In a proximity sensor working at 613 kHz, this part throws the coil's field forward through a plastic face, and 200,000 are needed a year. Its front lies on the floor of a cup with a 12.2 mm bore; from that floor, a wound bobbin fills 0.2 to 4 mm, 9.7 mm across with a 4.2 mm hole, and two of its bosses, 1.8 mm across at y = ±3.6 and z = -1.4 mm, run back to 5.7 mm with a 0.4 mm wire beside each. Live wire is wrapped behind the bosses from 5.8 mm on, and a circuit board 0.8 mm thick, centred at z = -2.1 mm, must be located with its front edge 5.0 mm from the floor; everything is potted and sees -25 to 70 °C.

MnZn ferrite guides the field with little eddy loss at 613 kHz, where solid steel would heat and damp the coil. It is pressed and sintered, so every feature runs along the axis, and the pole faces are ground to lie flat on the cup's floor.

The outside is 12 mm, nearly all the bore allows, and stays loose because sintered sizes scatter. A 10 mm skirt bore leaves a 1 mm wall, and the 4 mm post passes through the bobbin. The window is 4 mm deep and the back 1.7 mm thick.

A groove 1 mm wide and 0.7 mm deep locates the board. The 1 mm left beneath it still matches the post: 2π x 2 x 1 = 12.6 mm², the same as the post's section. Two slots 3.2 mm wide, open to the outside and cut right through, clear the bosses and wires. They stop 2.8 mm from the axis, short of the post.

The model, in build123d:

```python
"""Pot core."""

from math import atan2, degrees
from build123d import *

PLAY = 0.1
THREAD_D = 18
CORE_D, CORE_L, SKIRT_BORE, POST_D, WINDOW_L = 12, 5.7, 10, 4, 4
GROOVE_L, CORE_SLOT_W, CORE_SLOT_R, CORE_SLOT_FILLET = 0.7, 3.2, 2.8, 0.8
PIN_W = 0.6
PIN_Y = 3.6
BOARD_T = 0.8
BOARD_TOP = -1.7
BOARD_MID = BOARD_TOP - BOARD_T / 2
PIN_Z = BOARD_TOP + PIN_W / 2
TOWARD_PIN = Rot(Z=degrees(atan2(PIN_Z, PIN_Y)))


def turned(*outline, mode=Mode.ADD):
    """Revolves an outline of (x, diameter) corners about the axis."""
    with BuildSketch(mode=Mode.PRIVATE) as section:
        Polygon(*[(x, d / 2) for x, d in outline], align=None)
    return revolve(section.sketch, Axis.X, mode=mode)


def across(x):
    return Plane.YZ.offset(x)


with BuildPart() as core:
    turned((0, 0), (0, POST_D), (WINDOW_L, POST_D), (WINDOW_L, SKIRT_BORE), (0, SKIRT_BORE), (0, CORE_D), (CORE_L, CORE_D), (CORE_L, 0))
    with BuildSketch(across(CORE_L)):  # groove for the board
        with Locations((0, BOARD_MID)):
            Rectangle(THREAD_D, BOARD_T + 2 * PLAY)
    extrude(amount=-GROOVE_L, mode=Mode.SUBTRACT)
    with BuildSketch(across(0)):  # open slots for the bobbin's bosses and the winding's ends
        with Locations(TOWARD_PIN * Pos(CORE_SLOT_R, 0)):
            RectangleRounded(CORE_D, CORE_SLOT_W, CORE_SLOT_FILLET, align=(Align.MIN, Align.CENTER))
        mirror(about=Plane.YZ)
    extrude(amount=CORE_L, mode=Mode.SUBTRACT)

result = core.part
```
